A round floor robot needs a front shell that meets furniture, moves back 4 mm and trips a switch on either side. Measured from the robot's centre (y forward, z from the floor), it rides on a chassis rim of 166 mm radius centred at y -4, top at z 23.8, and covers the front half up to z 80, with its top edge passing over a deck at z 76. Two springs of 7 mm outside and 6 mm inside diameter push it forward from seats at x ±74, y 134, z 33, and are 16 mm long when fitted; optical switches at x ±74 have 3.4 mm slots from z 40 to 46 that its vanes must enter as far as y 142. All along its travel it must clear the side brush's motor, of 17 mm radius at x 108, y 94, and the brackets of the springs and switches, which reach out to x ±81 and forward to y 136.5. A forward sensor looks out through 116 x 40 mm centred at z 49, a side sensor on the right through y 44 to 58, z 36 to 44, and a strip below is held by eight 2.2 mm screws on a 170 mm radius, 18 degrees apart; 300,000 a year.

The shell takes knocks all its life and is in full view, so I mould it in ABS, which is tough and needs no paint. Its wall is 2 to 3.3 mm thick and thickest near the foot, at a radius of 175.5 mm. Below that it is bevelled at 45 degrees, which helps it ride up on a low edge.

An inner flange at z 24 slides on the chassis rim with 0.2 mm of play. Bosses under it take the strip's eight screws. A lip along the top turns inward over the gap to the deck.

Each spring bears on a cross-shaped pad at y 150. A 5.2 mm cross peg, 7 mm long, enters its 6 mm bore and keeps it in place. The vanes taper to 1.6 mm at their tips, in 3.4 mm slots, which leaves room for the shell to swing when it is struck on one side. Flange, pads and vanes lie behind the wall, so one inner slide forms them, with the flange's top sloped for its draft. A small second slide makes the side window.

CAD program (CadQuery, mm):

```python
"""Bumper."""

import math
import cadquery as cq

SIDES = (1, -1)  # right, left
DRAFT = 0.7  # degrees, on moulded walls that name no other


def polar(radius, angle, x=0, y=0):
    return x + radius * math.cos(math.radians(angle)), y + radius * math.sin(math.radians(angle))


def pairs(*points):
    """Each point on the right, then on the left."""
    return [(side * x, y) for x, y in points for side in SIDES]


SMALL_PILOT = 1.7
SMALL_BOSS = 5
FLOOR = 18  # underside of the chassis, lower edge of the side walls
TOP = 80
BODY_R = 175
BUMPER_END, BUMPER_INNER_R, BUMPER_LIP_R, BUMPER_TRAVEL = -3, 172, 169.5, 4
BUMPER_FOOT = FLOOR - 0.2
RAIL = 24  # the bumper's inner flange rides at this height
WINDOW_W, WINDOW_Z, WINDOW_H = 116, 49, 40
STRIP_SCREWS = [polar(170, 27 + 18 * k) for k in range(8)]
SPRING_X, SPRING_Z, SPRING_SEAT_Y, SPRING_PAD_Y = 74, 33, 134, 150  # bumper springs
SWITCH_SHELF = 40
EDGE_SENSOR, EDGE_Z = (140, 49), 34
BRUSH = (108, 94)
BRUSH_BOX_R = 17


def cones(points, z, r0, r1, height):
    """Upright cones about points, with radius r0 at z and r1 at the top."""
    cone = cq.Solid.makeCone(r0, r1, height)
    return cq.Workplane("XY", origin=(0, 0, z)).pushPoints(points).eachpoint(lambda loc: cone.moved(loc))


def crosses(points, w, l, y0, y1):
    """Crosses about points (x, z), narrowing from y0 forward to y1 by the draft."""
    return (
        cq.Workplane("XZ", origin=(0, y0, 0))
        .pushPoints(points).rect(w, l).extrude(y0 - y1, taper=DRAFT)
        .pushPoints(points).rect(l, w).extrude(y0 - y1, taper=DRAFT)
    )


BUMPER_PROFILE = [(BODY_R - 1.3, BUMPER_FOOT), (BODY_R + 0.5, 19.6), (BODY_R + 0.5, 21.8), (BODY_R - 0.4, 26), (BODY_R - 0.95, TOP - 1.4), (BODY_R - 2.4, TOP)]

bumper = (
    cq.Workplane("XZ")
    .polyline(BUMPER_PROFILE + [(BUMPER_LIP_R, TOP), (BUMPER_LIP_R, TOP - 2), (BUMPER_INNER_R, TOP - 2.8), (BUMPER_INNER_R, RAIL), (BUMPER_INNER_R + 0.6, BUMPER_FOOT)])
    .close()
    .revolve(360, (0, 0, 0), (0, 1, 0))
    .rotate((0, 0, 0), (0, 0, 1), -90)
)

# inner flange that rides on the chassis rim, and the strip's bosses under it
rim = cq.Workplane("XY", origin=(0, 0, RAIL))
spring_gaps = (
    cq.Workplane("XY", origin=(0, 0, RAIL))
    .pushPoints(pairs((SPRING_X + 3, SPRING_SEAT_Y + 4)))
    .rect(12, 6)
    .extrude(5)
    .edges("|Z")
    .fillet(1)
)
brush_gap = cq.Workplane("XY", origin=(0, 0, RAIL)).center(BRUSH[0], BRUSH[1] + BUMPER_TRAVEL).circle(BRUSH_BOX_R + 0.5).extrude(5)
wedge = (
    cq.Workplane("YZ")
    .polyline([(-10, RAIL), (180, RAIL), (180, RAIL + 3.2), (-10, RAIL + 1.4)])
    .close()
    .extrude(200, both=True)
)  # draft for the slide
flange = (
    rim.circle(BUMPER_INNER_R + 0.5)
    .extrude(5)
    .cut(cq.Workplane("XY", origin=(0, -2.5, RAIL)).circle(162.5).extrude(5))
    .cut(spring_gaps)
    .cut(brush_gap)
    .intersect(wedge)
)
bumper = bumper.union(flange)
bumper = bumper.cut(cq.Workplane("XY").box(600, 300 + BUMPER_END, TOP, centered=(True, False, False)).translate((0, -300, 0)))

boss_r, boss_h = (SMALL_BOSS + 0.6) / 2, RAIL - BUMPER_FOOT
bumper = bumper.union(cones(STRIP_SCREWS, BUMPER_FOOT, boss_r - boss_h * math.tan(math.radians(DRAFT)), boss_r, boss_h))

# cored holes for thread-forming screws, each with a lead-in
pilots = cq.Workplane("XY", origin=(0, 0, BUMPER_FOOT)).pushPoints(STRIP_SCREWS).circle(SMALL_PILOT / 2).extrude(RAIL + 0.5 - BUMPER_FOOT)
lead_r = (SMALL_PILOT + 0.7) / 2
bumper = bumper.cut(pilots).cut(cones(STRIP_SCREWS, BUMPER_FOOT, lead_r, lead_r - 0.5 * math.tan(math.radians(35.5)), 0.5))

# spring seats with their pegs, and the vanes of the switches
room = cq.Workplane("XY", origin=(0, 0, RAIL)).circle(BUMPER_INNER_R + 0.6).extrude(TOP - RAIL)
seats = crosses(pairs((SPRING_X, SPRING_Z)), 8, 2, 160, SPRING_PAD_Y)
vanes = (
    cq.Workplane("XZ", origin=(0, 160, 0))
    .pushPoints(pairs((SPRING_X, SWITCH_SHELF + 3)))
    .rect(2, 6)
    .extrude(160 - (SPRING_SEAT_Y + 8), taper=DRAFT)
)
pegs = crosses(pairs((SPRING_X, SPRING_Z)), 5.2, 1.6, SPRING_PAD_Y, SPRING_PAD_Y - 7)
bumper = bumper.union(seats.intersect(room)).union(vanes.intersect(room)).union(pegs)

window = cq.Workplane("XZ", origin=(0, 180, WINDOW_Z)).rect(WINDOW_W, WINDOW_H).extrude(30).edges("|Y").fillet(7)
edge_window = cq.Workplane("YZ", origin=(155, EDGE_SENSOR[1] + 2, EDGE_Z + 6)).rect(14, 8).extrude(25).edges("|X").fillet(3)
bumper = bumper.cut(window).cut(edge_window)

result = bumper
```
